This part sits on a servo motor's shaft and turns the waist of a robot arm through a larger gear.

- Datum: the motor's flange face. The shaft is 19 mm thick and 35 mm long, with a 6 mm key from 13 to 33 mm. A pilot round it stands 5 mm high.
- Mating gear: 96 teeth, module 1.5, 20° pressure angle, 90.75 mm from the shaft's axis. Its teeth lie between 24 and 40 mm from the datum and are thinned by 0.06 mm.
- Ratio 3.84 to 1. Play at the teeth 0.10 to 0.15 mm, since it shows at the robot's hand.
- Motor torque 2.4 N m rated, 7.2 N m peak, both ways, at about 3100 rpm.
- Runs in grease, in a round chamber of 48 mm.
- Must come off the shaft for a motor change.
- Yearly need: 300.

Ratio and centre distance leave 25 teeth of module 1.5. The peak torque puts 7.2 N m / 18.75 mm = 384 N on a tooth, which is little; wear over millions of reversals matters more. Hence 16MnCr5, hobbed, case-hardened and ground.

The teeth are 18 mm wide and overlap the gear by 1 mm at each end. Thinned by 0.06 mm like the gear's, they give 0.12 mm of play.

The teeth lie beyond the reach of a short sleeve, so a 17 mm hub brings the piece back to 6 mm from the flange, 1 mm clear of the pilot. The hub is 33 mm thick, just under the teeth's root circle of 33.75, so the hob runs out freely over it.

A keyway takes the torque and lies under a tooth, where the metal is thickest. An M5 set screw in the hub, a quarter turn from the key, holds the pinion endwise.

CAD program (CadQuery, mm):

```python
"""Waist pinion. z = 0 is the hub's end, 6 mm from the motor's flange face; z points away from the motor."""

import math
import cadquery as cq

LEAD_IN = 0.5  # chamfer of bores and spigots
MODULE = 1.5
PINION_TEETH = 25
BACKLASH = 0.06
PINION_FACE = 18
PINION_HUB_D = 33
PINION_L = 35

MOTOR_750_SHAFT = 19
MOTOR_750_KEY = 6
KEYWAY = {3: (1.8, 1.4), 5: (3, 2.3), 6: (3.5, 2.8)}  # DIN 6885: depth in the shaft, in the hub


def sin(angle):
    return math.sin(math.radians(angle))


def cos(angle):
    return math.cos(math.radians(angle))


def keyway(shaft, key, start, end):
    """A hub's keyway on +x."""
    return cq.Workplane("XY", origin=(0, 0, start)).box(
        shaft / 2 + KEYWAY[key][1], key, end - start, centered=(False, True, False)
    )


def gear_outline(teeth, plane):
    """Involute teeth of 20 degrees, one of them on +x."""
    pitch = MODULE * teeth / 2
    base, tip, root = pitch * cos(20), pitch + MODULE, pitch - 1.25 * MODULE
    involute = lambda r: math.degrees(math.sqrt(max(r * r / base**2 - 1, 0)) - math.acos(min(base / r, 1)))
    half = lambda r: 90 / teeth - math.degrees(BACKLASH / 2 / pitch) + involute(pitch) - involute(r)
    low = max(base, pitch - 0.9 * MODULE)
    middle = (low + tip) / 2
    at = lambda r, angle: (r * cos(angle), r * sin(angle))
    foot = half(low) + math.degrees(0.25 * MODULE / root)
    sketch = plane.moveTo(*at(root, -foot))
    for k in range(teeth):
        mid = 360 * k / teeth
        if k:
            sketch = sketch.lineTo(*at(root, mid - foot))
        sketch = (
            sketch.lineTo(*at(low, mid - half(low)))
            .threePointArc(at(middle, mid - half(middle)), at(tip, mid - half(tip)))
            .lineTo(*at(tip, mid + half(tip)))
            .threePointArc(at(middle, mid + half(middle)), at(low, mid + half(low)))
            .lineTo(*at(root, mid + foot))
        )
    return sketch.close()


PINION_SET_SCREW = 5

hub = (
    cq.Workplane("XY")
    .circle(PINION_HUB_D / 2)
    .extrude(PINION_L - PINION_FACE)
    .faces("<Z")
    .edges()
    .chamfer(LEAD_IN)
)
gear = gear_outline(PINION_TEETH, cq.Workplane("XY", origin=(0, 0, PINION_L - PINION_FACE))).extrude(PINION_FACE)

# On the shaft, a quarter turn from the key.
set_screw_hole = (
    cq.Workplane("XZ", origin=(0, MOTOR_750_SHAFT / 2 - 2, (PINION_L - PINION_FACE) / 2))
    .circle(PINION_SET_SCREW / 2)
    .extrude(-PINION_HUB_D)
)

pinion = (
    hub.union(gear)
    .cut(cq.Workplane("XY").circle(MOTOR_750_SHAFT / 2).extrude(PINION_L))
    .faces("<Z")
    .edges(cq.selectors.RadiusNthSelector(0))
    .chamfer(LEAD_IN)
    .cut(keyway(MOTOR_750_SHAFT, MOTOR_750_KEY, 0, PINION_L))
    .cut(set_screw_hole)
)

result = pinion
```
